An ABS inspection boat needs a floor that locates its batteries and carries its equipment. Datum: the hull's centre line, y aft.

- Flat bottom: 330 mm wide from y = −180 to 540. Drain at y = 550.
- Three drive packs side by side, each 68 × 170 mm, centred at y = −75.5; 11.1 kg together.
- Two service batteries, each 77 × 181 mm, centred at y = 100; 6.4 kg together.
- Battery clamp studs, M4 in 5 mm inserts 8 mm long: x = ±114, y = −105.5 and 50.
- Camera bridge, M4: x = ±148, y = 80 and 200.
- Electrics shelf, M4: x = ±141, y = 300 and 500.
- Two small units, M3: x = 138, y = −72 and 4; x = −138, y = −62 and −6.
- Four upright cable guides, 10 mm thick, at the sides: y = −140 and 20.
- A 200 N bump stops the 57.5 kg boat.
- Water must drain aft.

The bump slows the boat at 200 / 57.5 = 3.5 m/s², so 17.5 kg of batteries push with 61 N. An edge to lean on is enough. The floor is therefore a frame, and the batteries stand in its window on the hull itself, 10 mm lower than on a solid floor. The two banks touch, so one window with 1 mm of play locates all five.

ABS is solvent-cemented to the hull and stiffens its bottom. A 10 mm sheet takes the 8 mm inserts and gives the M4 and M3 screws full-depth threads.

A second window, 244 mm wide, leaves a bilge under the shelf. A 14 mm slot links both windows and runs out aft towards the drain. Notches 20 mm deep and 10.2 mm wide hold the cable guides upright while they are bonded.

A water jet cuts the whole outline, 320 × 716 mm; drilling and tapping follow. A laser must not be used: ABS this thick melts and burns under it, and gives off hydrogen cyanide.

CAD program (CadQuery, mm):

```python
"""Floor. One window locates all the batteries, the other leaves a bilge under the shelf; a limber slot leads both aft to the drain. The cable guides stand in its notches."""

import cadquery as cq

SIDES = (1, -1)  # port, starboard
DOME_Y = 140
FLOOR_T = 10
FLOOR_W = 320
FLOOR_YS = (-180, 536)
LAMP_BATTERY, LAMP_BATTERY_Y, LAMP_BAR_Y = (77, 181, 167), 100, 50
DRIVE_BATTERY = (68, 170, 125)
DRIVE_BATTERY_Y = LAMP_BATTERY_Y - (LAMP_BATTERY[1] + DRIVE_BATTERY[1]) / 2
DRIVE_BAR_Y = DRIVE_BATTERY_Y - 30
STUD_X = 114
BATTERY_PLAY = 1
INSERT_D = 5
LIMBER_W = 14
BRIDGE_HALF, BRIDGE_L, FOOT_W = 132, 150, 26
SHELF_Y = 400
SHELF_HALF = 124
SHELF_L = 240
COMBINER, COMBINER_AT = (34, 60, 26), (138, -34)  # on the floor, under the hatch's opening
CHARGE_SOCKET, CHARGE_SOCKET_AT = (30, 40, 30), (-138, -34)
EAR = 8  # from a unit's case to its screws
GUIDE_YS = (20, -140)
GUIDE_SEAT = 20


def corners_of(width, length):
    return [(x * width / 2, y * length / 2) for x in SIDES for y in SIDES]


BANKS = {"Lamp": (LAMP_BATTERY, LAMP_BATTERY_Y, 2, LAMP_BAR_Y), "Drive": (DRIVE_BATTERY, DRIVE_BATTERY_Y, 3, DRIVE_BAR_Y)}
BRIDGE_FEET = corners_of(2 * BRIDGE_HALF + FOOT_W + 6, BRIDGE_L - 30)
SHELF_FEET = corners_of(2 * SHELF_HALF + FOOT_W + 8, SHELF_L - 40)
FLOOR_UNITS = [("Pack combiner", COMBINER, COMBINER_AT), ("Charge socket", CHARGE_SOCKET, CHARGE_SOCKET_AT)]
INSERT_HOLES = [(s * STUD_X, bank[-1]) for bank in BANKS.values() for s in SIDES]
M4_HOLES = [(x, middle + y) for middle, feet in ((DOME_Y, BRIDGE_FEET), (SHELF_Y, SHELF_FEET)) for x, y in feet]
M3_HOLES = [(x, y + s * (size[1] / 2 + EAR)) for _, size, (x, y) in FLOOR_UNITS for s in SIDES]

bilge_from, bilge_to = LAMP_BATTERY_Y + LAMP_BATTERY[1] / 2 + 18, FLOOR_YS[1] - 18

floor = (
    cq.Workplane("XY")
    .box(FLOOR_W, FLOOR_YS[1] - FLOOR_YS[0], FLOOR_T, centered=(True, True, False))
    .edges("|Z").fillet(20)
    .translate((0, sum(FLOOR_YS) / 2, 0))
)

for (w, length, _), y, count, _ in BANKS.values():
    window = cq.Workplane("XY").center(0, y).rect(count * w + BATTERY_PLAY, length + BATTERY_PLAY).extrude(FLOOR_T)
    floor = floor.cut(window)

bilge = (
    cq.Workplane("XY")
    .box(2 * SHELF_HALF - 4, bilge_to - bilge_from, FLOOR_T, centered=(True, True, False))
    .edges("|Z").fillet(20)
    .translate((0, (bilge_from + bilge_to) / 2, 0))
)
limber = cq.Workplane("XY").center(0, FLOOR_YS[1] / 2).rect(LIMBER_W, FLOOR_YS[1]).extrude(FLOOR_T)
notches = (
    cq.Workplane("XY")
    .pushPoints([(s * FLOOR_W / 2, y) for s in SIDES for y in GUIDE_YS])
    .rect(2 * GUIDE_SEAT, FLOOR_T + 0.2)
    .extrude(FLOOR_T)
)
floor = floor.cut(bilge).cut(limber).cut(notches)

result = (
    floor.faces(">Z").workplane(origin=(0, 0, FLOOR_T))
    .pushPoints(INSERT_HOLES).hole(INSERT_D)
    .pushPoints(M4_HOLES).hole(4)
    .pushPoints(M3_HOLES).hole(3)
)
```
